A floor saw has a sighting pointer, about 5 kg and 910 mm long, that swings from upright down to the floor ahead. Two of these pieces carry its pivots on the front edge of the steel deck, where the 6 mm plate bends down with a 14 mm outside radius. The pivot is an M8 bolt, 30 mm above the deck's top and 7 mm behind its front face. It clamps a 25 mm square pointer leg beside the piece, with a 1.6 mm nylon washer between, and that friction holds the pointer when it is upright. Between there and the floor its weight is too much for the washers, and a rope tied to a cleat on the saw's control panel holds it. The saw works in rain and slurry. We need 300 a year.

The pivot stands over the bend: the deck's flat top ends 14 mm behind the front face, and the pivot is only 7 mm behind it. A lug with a flat foot would overhang there. So the foot sits on 21 mm of flat deck, then follows the bend's 14 mm radius and ends 6 mm below the deck's top. The weld can run on beneath the pivot.

It is laser-cut from 5 mm S235, welded to the deck and powder coated with it. The hole is 8.3 mm, a close clearance for the M8 bolt. At least 8.8 mm of steel surrounds it. The flat face gives the nylon washer a full seat, and the upper corners are rounded to 6 mm.

The part in CadQuery (millimetres):

```python
"""Pointer lug. x runs forward from the saw's rear axle, z up from the floor; DECK is the deck's top, FRONT its front face."""

import math

import cadquery as cq

PLATE = 6
PLATE_R = 8
LUG = 5
DECK = 305
FRONT = 792
POINTER_X = 785
POINTER_Z = 335
POINTER_PIVOT = 8.3

r = PLATE + PLATE_R
arc_end = FRONT - r + math.sqrt(r**2 - (r - 6) ** 2)

result = (
    cq.Workplane("XZ")
    .moveTo(POINTER_X - 28, DECK)
    .lineTo(FRONT - r, DECK)
    .tangentArcPoint((arc_end, DECK - 6), relative=False)
    .lineTo(POINTER_X + 13, DECK - 6)
    .lineTo(POINTER_X + 13, POINTER_Z + 15)
    .lineTo(POINTER_X - 20, POINTER_Z + 15)
    .close()
    .moveTo(POINTER_X, POINTER_Z)
    .circle(POINTER_PIVOT / 2)
    .extrude(LUG / 2, both=True)
    .edges("|Y and >Z")
    .fillet(6)
)
```
